- One eighth of a 600 mm round column that carries a spiral conveyor. Four of these alternate with four closing staves, which are laid on last, from outside.
- Length between foot and top plates: 3512.4 mm.
- Joint planes at ±22.5°. Each closing stave brings a bead, 4 mm wide, that starts 0.75 mm past the plane and reaches in to 290.5 mm from the axis; behind it, a flat land at 293.5 mm runs to 30 mm past the plane.
- Inside: steel hoops of 272 mm radius. M10 screws 20.3 mm from each end, M6 at 1161 and 2311 mm from the foot. The foot's M10 has a 16 mm cap head and is only 20 mm long; the top one has a 30 mm washer.
- Outside: arms at any height, each on two M10 screws 90 mm apart in a loose nut 19 mm wide and 9.5 mm thick. Worst pull on one screw: 600 N x 404 mm / 90 mm = 2.7 kN.
- Dry hall; 1600 a year.

Arms at any height call for a continuous slot, and 1600 pieces a year justify a die. The stave is extruded in 6063-T6, about 280 mm wide over its tongues, then sawn and drilled.

The T-slot has an 11 mm mouth and a room 20 mm wide for the nut. Its lips are 5 mm thick. Spread over 30 mm of nut, the worst pull bends each lip by 1350 x 2.5 x 6 / (30 x 5²) = 27 N/mm², which is low for this alloy.

Each edge has a 4 mm tongue that reaches 30 mm under the closing stave. An 8 mm wide gutter at its root takes the neighbour's bead with 1 mm left below. The lands therefore meet first, and the closing stave's screws draw the joint shut.

Behind the slot a 24 mm flat, between rounded corners, bears on the hoops through a 5 mm floor. As the hoops are round, it touches them along its middle line, and its edges stand 0.3 mm off. At the foot, an 18 mm hole through the lips lets the short screw's head down to that floor. The M6 heads pass through the mouth.

The part in build123d (millimetres):

```python
"""Column stave."""

from math import acos, asin, cos, pi, sin, sqrt, tan
from build123d import *

PLATE_13 = 12.7
CLEAR = {6: 6.6, 8: 9, 10: 11, 12: 13.5, 14: 14.5, 16: 18}
COLUMN_R, COLUMN_TOP, STAVES, LAND_R, LAND_W = 300, 3614, 8, 299.6, 30
STAVE_WALL, STAVE_SEAM = 5, 1.5
LAP_W, LAP_BEAD, LAP_RIB, LAP_PLAY, LAP_ROOM = 30, 3, 4, 1, 2.5  # interlocking lap between two staves
SLOT_MOUTH, SLOT_LIP, SLOT_ROOM, SLOT_FLOOR_R, STAVE_HOLE = 11, 5, 20, 277, 10.5
HOOP_R = 272
MID_HOOP_Z = (1250, 2400)
END_BOLT_DROP = 33
FOOT_SCREW_WAY = 18  # through the slot's lips, for a screw that sits on its floor
BASE_H = 76.2
X, Y, Z = Vector(1, 0, 0), Vector(0, 1, 0), Vector(0, 0, 1)
UP = (Align.CENTER, Align.CENTER, Align.MIN)
CUT = Mode.SUBTRACT


def facing(point, way):
    """A place whose z points that way: a screw's head, a nut's free face."""
    way = Vector(way)
    return Plane(point, x_dir=X if abs(way.X) < 1e-9 else Z.cross(way), z_dir=way).location


STAVE_Z = (BASE_H + PLATE_13, COLUMN_TOP - PLATE_13)
END_BOLT_Z = (BASE_H + END_BOLT_DROP, COLUMN_TOP - END_BOLT_DROP)


def outline(points):
    """A face through corners (u, v) or rounded corners (u, v, radius)."""
    corners, runs = [Vector(*p[:2]) for p in points], []
    for k, p in enumerate(points):
        here = corners[k]
        if len(p) == 2:
            runs.append([here])
            continue
        back, on = (corners[k - 1] - here).normalized(), (corners[(k + 1) % len(points)] - here).normalized()
        half = acos(back.dot(on)) / 2
        runs.append([here + back * (p[2] / tan(half)), here + (back + on).normalized() * (p[2] / sin(half) - p[2]), here + on * (p[2] / tan(half))])
    edges = []
    for run, following in zip(runs, runs[1:] + runs[:1]):
        if len(run) == 3:
            edges.append(Edge.make_three_point_arc(*run))
        if (run[-1] - following[0]).length > 1e-6:
            edges.append(Edge.make_line(run[-1], following[0]))
    return Face(Wire(edges))


def prism(axis, points, start, end, mode=Mode.ADD):
    """Extrudes an outline along an axis; it is given in (y, z) for "x", (x, z) for "y" and (x, y) for "z"."""
    plane, way = {"x": (Plane.YZ, X), "y": (Plane.XZ, Y), "z": (Plane.XY, Z)}[axis]
    extrude(Pos(way * start) * (plane * outline(points)), abs(end - start), dir=way * (end - start), mode=mode)


def boss(places, d, height, mode=Mode.ADD):
    with Locations(*places):
        Cylinder(d / 2, height, align=UP, mode=mode)


def drill(places, d, depth=20):
    """Holes under the heads of screws."""
    boss([p * Pos(0, 0, -depth) for p in places], d, depth + 1, CUT)


def stave_section(closing):
    """An eighth of the column, with a T-slot in the middle. Every other stave has a tongue with a gutter under both edges; the closing staves between them
    are laid on from outside, each edge with its bead in the gutter and its land on the tongue. Bolted to four hoops, they lock each other."""
    inside, half, edge, lip = COLUMN_R - STAVE_WALL, pi / STAVES, -STAVE_SEAM / 2, LAND_R - SLOT_LIP
    land, room = sqrt(inside ** 2 - LAP_W ** 2), LAP_RIB + LAP_ROOM - edge
    bead = land - LAP_BEAD
    floor, back = bead - LAP_PLAY, bead - LAP_PLAY - LAP_RIB

    def arc(r, start, end):
        apex, corner = (start + end) / 2, r / cos((end - start) / 2)
        return [(r * cos(start), r * sin(start)), (corner * cos(apex), corner * sin(apex), r), (r * cos(end), r * sin(end))]

    if closing:
        lap = [(bead, edge, 1), (bead, edge - LAP_RIB, 1), (land, edge - LAP_RIB, 1)]
    else:
        lap = [(floor, edge, 1), (floor, room, 1), (land, room, 1), (land, LAP_W, 1), (land - LAP_RIB, LAP_W, 1), (land - LAP_RIB, room + 2 * LAP_RIB, 3), (back, room + LAP_RIB / 2, 3),
               (back, edge - STAVE_WALL, 3), (inside, edge - STAVE_WALL, 2)]
    side = [(SLOT_FLOOR_R, SLOT_ROOM / 2, 1), (lip, SLOT_ROOM / 2, 0.4), (lip, SLOT_MOUTH / 2, 0.4), (LAND_R, SLOT_MOUTH / 2, 0.4),
            *arc(COLUMN_R, acos(LAND_R / COLUMN_R), half - 2 * STAVE_SEAM / COLUMN_R),
            *[(r * cos(half) - s * sin(half), r * sin(half) + s * cos(half), radius) for r, s, radius in ((COLUMN_R, edge, 0.4), *lap)],
            *arc(inside, half - asin(LAP_W / inside), (LAND_W / 2 + 3) / inside), (inside - 4, LAND_W / 2, 3), (HOOP_R, LAND_W / 2, 3)]
    return side + [(x, -y, *radius) for x, y, *radius in side[::-1]]


closing = False

with BuildPart() as p:
    prism("z", stave_section(closing), 0, STAVE_Z[1] - STAVE_Z[0])
    drill([facing((SLOT_FLOOR_R, 0, z - STAVE_Z[0]), X) for z in END_BOLT_Z], STAVE_HOLE)
    boss([facing((SLOT_FLOOR_R + SLOT_LIP, 0, END_BOLT_Z[0] - STAVE_Z[0]), X)], FOOT_SCREW_WAY, COLUMN_R - SLOT_FLOOR_R, CUT)
    drill([facing((SLOT_FLOOR_R, 0, z - STAVE_Z[0]), X) for z in MID_HOOP_Z], CLEAR[6])

result = p.part
```
